Each castor of a pallet truck sits on a sprung arm, and two coil springs press the arm down from a fixed plate. I need the piece that centres one end of a spring; the same piece serves both ends. It mounts in a reamed 12 mm hole, in a plate either 7.9 or 9.5 mm thick, and nothing may stand out behind the plate.

The spring has 3 mm wire, 30 mm outside diameter and 24 mm inside. It is 40.5 mm long as fitted and solid at about 20 mm. The arm must be able to rise 14 mm at the spring's axis, tilting up to 5.7°. Then the two facing pieces must stop it before the spring goes solid. A castor can push up with 3 kN, shared by two such pairs. Indoor use, some floor dirt. 3200 a year.

The piece has two jobs: locate the spring and act as a stop. It is turned from S235 bar in one piece and zinc plated.

The shank is 12.03 mm in diameter, a press fit in the 12 mm hole, and 7 mm long, so it stays inside the thinner plate. A 0.6 mm chamfer starts it straight. Above the plate a 23 mm collar, 2 mm high, leaves 0.5 mm all round inside the spring. It also forms the shoulder that passes the stop load into the plate.

From there the body tapers to 16 mm at a height of 12.5 mm, so the coils stay clear when the arm tilts. Two facing guides fill 25 mm, which leaves the spring about 5 mm short of solid. At 1.5 kN the 16 mm end carries 1500 / 201 = 7 MPa when flat. Tilted guides meet on an edge, which may bruise; mild steel tolerates that.

The part in OpenSCAD (millimetres):

```openscad
// Spring guide. Centres one end of a spring; the two in each spring meet before it is solid

$fn = 96;

PRESS = 0.03;
LEAD_IN = 0.6;  // chamfer at the shank's end
GUIDE_SEAT = 12;
GUIDE_H = 12.5;
GUIDE_TIP = 16;
SPRING_D = 30;
SPRING_WIRE = 3;

// Its shank is pressed into the plate, whose face lies on z = 0.
module guide_section() {
    seat = (GUIDE_SEAT + PRESS) / 2;
    base = SPRING_D / 2 - SPRING_WIRE - 0.5;
    low = -7;
    polygon([
        [0, low],
        [seat - LEAD_IN, low],
        [seat, low + LEAD_IN],
        [seat, 0],
        [base, 0],
        [base, 2],
        [GUIDE_TIP / 2, GUIDE_H],
        [0, GUIDE_H]
    ]);
}

module guide() {
    rotate_extrude() guide_section();
}

guide();
```
